In a recirculating ball guide, 2.5 mm balls leave a loaded groove, make a U-turn and enter a return hole whose centre is 4.4 mm away; this piece forms the inside of that turn. It lies against the flat end of a steel block, trapped under a cover that forms the outside of the turn and leaves a half-round recess of 1.3 mm radius and 4.4 mm length for it. The balls only roll past, pushed by their neighbours, in grease, and with four turns in each product 24,000 pieces are needed a year.

Balls must follow a 2.2 mm radius from groove to hole, so the piece is half of a grooved roller. Its groove has a 1.4 mm radius round the balls' path, 0.15 mm more than the ball, and leaves 0.8 mm of material at the waist.

The roller is 1.2 mm in radius and 4.2 mm long, which gives 0.1 mm of play in the recess on every side. It needs no fastening, since the cover traps it against the block.

Acetal slides well against steel and runs quietly. At 24,000 a year the piece is moulded, with the parting line at the flat back so that the whole groove lies in one half of the mould. A 0.4 mm step in one end takes the gate, and its stub touches neither balls nor cover.

CAD program (CadQuery, mm):

```python
"""Return guide. Half a grooved roller, its flat back on the block: the inside of a U-turn."""

import cadquery as cq

TURN_R, BALL_WAY_D = 2.2, 2.8
RETURN_GUIDE_R = 1.2
RETURN_GUIDE_L = 4.2
GATE_SINK = 0.4  # a step in one end of the return guide keeps the gate's stub off the cover

profile = (
    cq.Sketch()
    .push([(-RETURN_GUIDE_R / 2, 0)])
    .rect(RETURN_GUIDE_R, RETURN_GUIDE_L)
    .reset()
    .push([(-TURN_R, 0)])
    .circle(BALL_WAY_D / 2, mode="s")
    .reset()
)

step = (
    cq.Workplane("XY")
    .box(TURN_R, GATE_SINK, TURN_R, centered=False)
    .translate((0, RETURN_GUIDE_L / 2 - GATE_SINK, 0))
)

guide = (
    cq.Workplane("XY")
    .placeSketch(profile)
    .revolve(180, (0, 0, 0), (0, 1, 0))
    .cut(step)
)

result = guide
```
